This plate closes the front end of a pipe crawler's body and carries the upright that pushes the X-ray head. Heights are above the floor. Behind it ends a 304 stainless channel, 144 mm wide outside, with its underside at 20, 4 mm outer corners and walls up to 98; above that a removable cover reaches from 100 to 121, with 10 mm eaves at 45° and 3 mm outer bends, and stops 0.5 mm short of the plate.

The upright bears on the front through a 1 mm sheet and has clearance holes for M6 at 32 mm either side of the middle, at heights 40 and 100. Screws can reach 5.5 mm past the plate's front face; the bay behind is closed. A blocked head pushes or pulls with 620 N at a height of up to 193. The pipe is damp, and 60 plates are needed a year.

The pull at full height is the hard case. The upright then tips about the plate's lower edge, and the moment is 620 x 173 = 107 N m. The upper pair of screws takes most of it, about 630 N each.

Nobody can hold a nut in the closed bay, so the plate itself is tapped M6. That asks for thickness: 6 mm gives the screws 5.5 mm of thread. I use 304 like the channel, so the two weld together and need no paint.

The outline is laser-cut to the body's own section, with 4 mm radii below and 3 mm above. Nothing then stands proud to catch on a weld bead, and the channel's end lands fully on the plate. The four holes are drilled and tapped after cutting.

The part in FreeCAD (millimetres):

```python
"""Nose plate."""

import FreeCAD as App
import Part
from FreeCAD import Vector

Z = Vector(0, 0, 1)
SIDES = (-1, 1)
HALF, WALL, SKIN = 72, 2, 1.5  # half the width, chassis sheet, cover sheet
BELLY = 20
DECK = 121
DECK_EAVE = 10
NOSE_T = 6
UPRIGHT_SCREWS = [(s * 32, z) for s in SIDES for z in (40, 100)]


def hood_line(half, low, top, eave):
    """The body's outline across: upright sides, chamfered eaves and a flat roof."""
    return [(-half, low), (-half, top - eave), (eave - half, top), (half - eave, top), (half, top - eave), (half, low)]


points = [Vector(x, y, 0) for x, y in hood_line(HALF, BELLY, DECK, DECK_EAVE)[::-1]]
outline = Part.Face(Part.makePolygon(points + points[:1]))
plate = outline.extrude(Z * NOSE_T)

# the upright edges are the only ones centred at half the thickness
corners = [e for e in plate.Edges if abs(e.CenterOfMass.z - NOSE_T / 2) < 0.01]
plate = plate.makeFillet(2 * SKIN, [e for e in corners if e.CenterOfMass.y > BELLY + 1])
corners = [e for e in plate.Edges if abs(e.CenterOfMass.z - NOSE_T / 2) < 0.01]
plate = plate.makeFillet(2 * WALL, [e for e in corners if e.CenterOfMass.y < BELLY + 1])

holes = [Part.makeCylinder(3, NOSE_T + 2, Vector(x, y, -1)) for x, y in UPRIGHT_SCREWS]  # M6
plate = plate.cut(holes)

result = plate
Part.show(result)
```
